We need 120 housings a year for the last joint of a hosed-down food robot; each turns with the joint, carries a force sensor and shields it, flush with a 98 mm neighbour. Heights run outward from the joint's face: the neighbour's rim, 91 mm inside, ends at 1.9; a driving flange, 83.9 mm across, ends at 10.5, with six radial M3 threads at 4.8 (every 60° from 0°), a 4 mm key pin at 5.2 (210°) and a lamp lead at 5.2 (30°); a light ring sits on a 90 mm round from 3 to 8; the sensor, 76 mm across and 82 mm over its pickups (every 120° from 90°), seats at 48 with three M4 on a 64 mm circle (from 0°), and a 72 mm board hangs behind it on three 17 mm M3 standoffs on a 63 mm circle (from 30°). A 90 mm tool flange with an O-ring at 80.3 floats in the open end, its wider rim starting at 83.8, and a 24 x 8 mm push key sits at 57 (-75°); a 4 mm air tube runs along the axis; the joint twists with up to 39 N m, or 58 N m when its brake slips in an emergency stop, and carries 4 kg.

The sensor must be the only stiff path from tool to arm, so the housing splits into a strong half and a cover. I turn it from a 6061 slug, since nearly every surface is round, and paint it with its inside, slots and threads masked: the skirt has only 0.05 mm of play a side on its flange, and the sensor needs bare metal to seat on.

A 6.5 mm web from 41.5 to 48 carries the sensor on one side and the board on the other. Four 5.5 mm holes near its edge pass the leads, and a 24 mm hole in its middle passes the air tube. Below the web, down to the shoulder at 10.5, the wall is 8.2 mm, because the torque runs there; the skirt's own wall is 3 mm under the light ring. Above the web 3.5 mm is enough: the tool flange touches that wall only through its O-ring, in a 91 mm bore.

The skirt has an 84 mm bore and slips over the flange to a shoulder at 10.5. Its screw holes are countersunk so that the light ring passes over them. An open slot, 4.02 mm wide, takes the key pin. If the screws slipped, the pin would see 58 / 0.042 = 1,380 N in an emergency stop.

CAD program (CadQuery, mm):

```python
"""Tool housing."""

import math
import cadquery as cq

LIGHT_Z = (3, 8)
SPIGOT_Z, SKIRT, RECESS = (0.5, 10.5), 3, 4  # the housing's skirt, which reaches under the neighbour's rim: its ends, its wall, and its depth under the skin
RADIAL_Z = 4.8
RADIAL_SINK = 6.3
KEY_Z, KEY_D, LEAD_D = 5.2, 4, 4.8  # the pin that keys a skirt to its flange, and the hole that passes the LED strip's plug
POST_R = 31.5
POST_ANGLES = (30, 150, 270)
PIN_PLAY = 0.02

RADIUS, RADIAL = 49, 6
BAND_R = RADIUS - RECESS
SPIGOT_R = BAND_R - SKIRT
KEY_ANGLE, LEAD_ANGLE = 180 + 180 / RADIAL, 180 / RADIAL
CASE_END, CASE_BORE, WEB, BUTTON_Z, BUTTON_ANGLE, BUTTON = 83, 45.5, (41.5, 48), 57, -75, (24, 8)
BRIDGE_R = 32
CLEAR = {3: 3.4, 4: 4.5}
LEAD_IN = 0.4  # on every spigot, bore and seat that is fitted
KEY_SLOT = KEY_Z + KEY_D / 2 + 0.3 - SPIGOT_Z[0]

ARM_SIDE = (0, 120, 240)
HALL_ANGLES = (90, 210, 330)
WEB_LEAD_R, WEB_LEAD_D, BUTTON_LEAD = 38, 5.5, BUTTON_ANGLE - 7.5  # the leads' holes in the web


def around(radius, angles):
    """Places on a bolt circle."""
    return [(radius * math.cos(math.radians(a)), radius * math.sin(math.radians(a))) for a in angles]


def turn(tool, angle):
    return tool.rotate((0, 0, 0), (0, 0, 1), angle)


# The turned outline (radius, z), with its chamfers
low, high = WEB
inner_r = SPIGOT_R - 1.2
outline = [
    (SPIGOT_R, SPIGOT_Z[0] + LEAD_IN), (SPIGOT_R + LEAD_IN, SPIGOT_Z[0]),
    (BAND_R, SPIGOT_Z[0]),
    (BAND_R, LIGHT_Z[1]),
    (RADIUS - 0.2, LIGHT_Z[1]), (RADIUS, LIGHT_Z[1] + 0.2),
    (RADIUS, CASE_END - LEAD_IN), (RADIUS - LEAD_IN, CASE_END),
    (CASE_BORE + 0.8, CASE_END), (CASE_BORE, CASE_END - 0.8),
    (CASE_BORE, high),
    (12 + LEAD_IN, high), (12, high - LEAD_IN),
    (12, low + LEAD_IN), (12 + LEAD_IN, low),
    (inner_r, low),
    (inner_r, SPIGOT_Z[1] + 0.1), (inner_r + 0.1, SPIGOT_Z[1]),
    (SPIGOT_R, SPIGOT_Z[1]),
]
body = cq.Workplane("XZ").polyline(outline).close().revolve(360, (0, 0, 0), (0, 1, 0))

# Holes in the web
t = high - low
body = (
    body.copyWorkplane(cq.Workplane("XY", origin=(0, 0, high)))
    .pushPoints(around(BRIDGE_R, ARM_SIDE)).hole(CLEAR[4], t)
    .pushPoints(around(POST_R, POST_ANGLES)).hole(3, t)
    .pushPoints(around(WEB_LEAD_R, [*HALL_ANGLES, BUTTON_LEAD])).hole(WEB_LEAD_D, t)
)

# The skirt's screw holes; their countersinks reach 1 mm into the shoulder
r, sink_r = CLEAR[3] / 2, RADIAL_SINK / 2
screw = (
    cq.Workplane("XZ", origin=(BAND_R, 0, RADIAL_Z))
    .polyline([(1, 0), (1, sink_r + 1), (r - sink_r, r), (-SKIRT - 0.6, r), (-SKIRT - 0.6, 0)])
    .close()
    .revolve(360, (0, 0, 0), (1, 0, 0))
)
for i in range(RADIAL):
    body = body.cut(turn(screw, 360 * i / RADIAL))

# The hole for the LED strip's plug
strip_lead = cq.Workplane("YZ", origin=(SPIGOT_R - 1, 0, KEY_Z)).circle(LEAD_D / 2).extrude(SKIRT + 2)
body = body.cut(turn(strip_lead, LEAD_ANGLE))

# On the skirt's end: the open slot that takes the flange's key pin
key_slot = (
    cq.Workplane("XY", origin=((SPIGOT_R + BAND_R) / 2, 0, SPIGOT_Z[0]))
    .slot2D(9, KEY_D + PIN_PLAY)
    .extrude(KEY_SLOT)
)
body = body.cut(turn(key_slot, KEY_ANGLE))

# The button's window
button = cq.Workplane("YZ", origin=(CASE_BORE - 3, 0, BUTTON_Z)).slot2D(*BUTTON).extrude(8)
result = body.cut(turn(button, BUTTON_ANGLE))
```
